A sumo robot of 500 g pushes only as hard as its two tyres grip a smooth indoor ring. The tyre sits on an aluminium rim: from the hub's inner face, flanges of 23.5 mm diameter end at 2 mm and begin again at 21 mm, the rim between them is 21 mm in diameter, and two grooves, from 7 to 9 and from 11 to 13 mm, go down to 20 mm. An M4 set screw enters radially at 17 mm and must stay within reach, the robot's body comes within 14.5 mm of the axle, the motor can stall at 0.38 N m, and 600 tyres are needed a year.

Soft silicone grips a smooth ring well and wipes clean. It is moulded straight onto the primed hub, so no stretched ring can creep or roll off.

The outside is 26.5 mm in diameter, which leaves 1.25 mm to the body. The rubber is 2.75 mm thick and stands 1.5 mm above the flanges, so metal doesn't touch the ring. It fills the full 19 mm between them, with R0.5 at the edges.

At stall the rim carries 380 / 10.5 = 36 N over π x 21 x 19 = 1,250 mm², or 0.03 MPa, which is light for a bond. Flanges and filled grooves hold the tyre sideways.

A 4.2 mm hole, kept open in the mould by a side pin, lets the set screw and its key through.

The part in OpenSCAD (millimetres):

```openscad
// Tyre.

$fn = 96;

WHEEL_D = 26.5;
TREAD_W = 19;
TREAD_R = 0.5;
INNER_FLANGE_W = 2;
TREAD_END = INNER_FLANGE_W + TREAD_W;
// the rim under the tyre and two grooves that key it
RIM_D = 21;
KEY_D = 20;
KEY_W = 2;
KEY_Z = [7, 11];
SET_SCREW_Z = 17;
KEY_HOLE_D = 4.2;

eps = 0.01;

module tyre_section() {
    // tread, rounded at its two outer corners
    hull() {
        translate([RIM_D / 2, INNER_FLANGE_W])
            square([TREAD_R, TREAD_W]);
        for (z = [INNER_FLANGE_W + TREAD_R, TREAD_END - TREAD_R])
            translate([WHEEL_D / 2 - TREAD_R, z])
                circle(TREAD_R);
    }

    // ribs that fill the grooves of the rim
    for (z = KEY_Z)
        translate([KEY_D / 2, z])
            square([(RIM_D - KEY_D) / 2 + eps, KEY_W]);
}

difference() {
    rotate_extrude()
        tyre_section();

    // key hole to the set screw, through one side only
    translate([0, 0, SET_SCREW_Z])
        rotate([90, 0, 90])
            cylinder(d = KEY_HOLE_D, h = WHEEL_D);
}
```
